Wound with 1,850 turns of 0.3 mm enamelled wire for 240 V, this part sits in the magnet of a contactor, which is estimated to reach 109 °C; 1,000 are needed a year. Measured from the core's back, on which it stands, it surrounds the core's middle leg, 22 x 20 mm and 20 mm high, and guides the armature's equal leg, whose end moves between 28 mm (open) and 20 mm (closed). The outer legs' inner faces are 22 mm to either side of the middle, four housing ribs press down at a height of 28 mm, 20.3 mm and 14 mm off the two centrelines, a return spring 36 mm across pushes with up to 16 N at the same height, and the closed armature's back comes down to 38 mm.

It must insulate the winding, guide the armature and seat the return spring while hot. Glass-filled, flame-retardant PBT suits that, and injection moulding forms all three features at once. Two jaws shape the winding's room, so tube and flanges taper by half a degree toward both sides.

The flanges are 43 x 42.8 mm, 0.6 mm clear of the core's outer legs, and 28 mm apart over their outer faces, where the ribs hold them. Between them lies a section of at least 25 x 9 = 225 mm² for wire that takes 1,850 x 0.3² = 167 mm² before its enamel. The tube's wall is only about 1.2 mm, to leave that room.

When the magnet is open, the armature's leg ends level with the upper flange and would leave a plain tube. Four tabs therefore stand 4 mm higher and keep it guided. Round them a rim 2 mm high, 36.4 mm across inside, centres the spring. The bore widens toward both mouths, which leads the legs in.

The part in build123d (millimetres):

```python
"""Bobbin."""

import math
from collections import namedtuple
from functools import cache
from build123d import *

DRAFT = 0.5
Spring = namedtuple("Spring", "wire d coils free fitted")
STROKE = 8
CORE_L, CORE_STACK, CORE_LEG, CORE_WINDOW = 64, 22, 20, 12
CORE_Z, CORE_BACK, POLE_FACE, ARMATURE_LEG, ARMATURE_BACK = 5, 10, 35, 18, 11
ARMATURE_TOP = POLE_FACE + STROKE + ARMATURE_LEG + ARMATURE_BACK
BOBBIN_H, BOBBIN_FLANGE, BOBBIN_GUIDE, BOBBIN_TUBE, COIL = 28, 1.5, 4, (25, 23), (43, 40.6)
BOBBIN_Z = CORE_Z + CORE_BACK
RETURN_SPRING = Spring(1.6, 36, 2, 30, ARMATURE_TOP - ARMATURE_BACK - BOBBIN_Z - BOBBIN_H)
SIDES = (1, -1)
CUT = Mode.SUBTRACT


def rect(w, l, at=(0, 0), r=0):
    with BuildSketch() as sketch:
        with Locations(at):
            RectangleRounded(w, l, r) if r else Rectangle(w, l)
    return sketch.sketch


def span(u0, u1, v0, v1):
    return rect(abs(u1 - u0), abs(v1 - v0), ((u0 + u1) / 2, (v0 + v1) / 2))


def disc(d, at=(0, 0)):
    with BuildSketch() as sketch:
        with Locations(at):
            Circle(d / 2)
    return sketch.sketch


def outline(points):
    points = list(points)
    if sum(a[0] * b[1] - b[0] * a[1] for a, b in zip(points, points[1:] + points[:1])) < 0:
        points.reverse()
    with BuildSketch() as sketch:
        Polygon(*points, align=None)
    return sketch.sketch


def pad(sketches, start, end, plane=Plane.XY, draft=0, mode=Mode.ADD, blend=0):
    """Extrudes one sketch or several between two levels over a plane; draft narrows them toward the end, whose edges are rounded to `blend`."""
    solids = []
    for sketch in sketches if isinstance(sketches, list) else [sketches]:
        for face in sketch.faces():
            solid = Solid.extrude(face, (0, 0, abs(end - start)))
            if draft:
                solid = solid.draft(solid.faces() - solid.faces().filter_by(Plane.XY), Plane.XY, draft)
            if blend:
                solid = solid.fillet(blend, solid.edges().group_by(Axis.Z)[-1])
            solids.append(plane.offset(start).location * (solid if end > start else solid.mirror(Plane.XY)))
    add(solids, mode=mode)


def cut(sketches, start, end, plane=Plane.XY, draft=0, blend=0):
    pad(sketches, start, end, plane, draft, CUT, blend)


def pad_both_ways(sketches, reach, plane, draft=DRAFT, mode=Mode.ADD):
    """Extrudes from a parting plane to both sides."""
    for side in SIDES:
        pad(sketches, 0, side * reach, plane, draft, mode)


@cache
def make_bobbin():
    """Tube and flanges fall away toward both jaws of the mould. Four tabs guide the armature's middle leg over its whole stroke."""
    (a, b), slope = (size / 2 for size in BOBBIN_TUBE), math.tan(math.radians(DRAFT))
    reach, low, high, top = COIL[0] / 2, BOBBIN_FLANGE, BOBBIN_H - BOBBIN_FLANGE, BOBBIN_H + BOBBIN_GUIDE
    with BuildPart() as bobbin:
        pad(rect(COIL[0], CORE_LEG + 2 * CORE_WINDOW - 1.2, r=3), 0, BOBBIN_H)
        pad_both_ways(span(-CORE_L / 2, CORE_L / 2, low, high), reach, Plane.YZ, -DRAFT, CUT)
        with BuildSketch() as section:
            add(outline([(0, -b), (a, a * slope - b), (a, b - a * slope), (0, b), (-a, b - a * slope), (-a, a * slope - b)]))
            fillet([v for v in section.vertices() if abs(v.X) > 1], 1.5)
        extrude(amount=BOBBIN_H)
        pad(disc(RETURN_SPRING.d + 3), BOBBIN_H, BOBBIN_H + 2, draft=2)  # seat of the return spring
        cut(disc(RETURN_SPRING.d + 0.4), BOBBIN_H + 2, BOBBIN_H, draft=2)
        pad([rect(2 * a + 0.4, b), rect(a, 2 * b + 0.4)], BOBBIN_H, top, draft=1)
        for mouth in (0, top):
            cut(rect(CORE_STACK + 0.7, CORE_LEG + 0.7, r=0.5), mouth, top / 2, draft=DRAFT)
    return bobbin.part


result = make_bobbin()
```
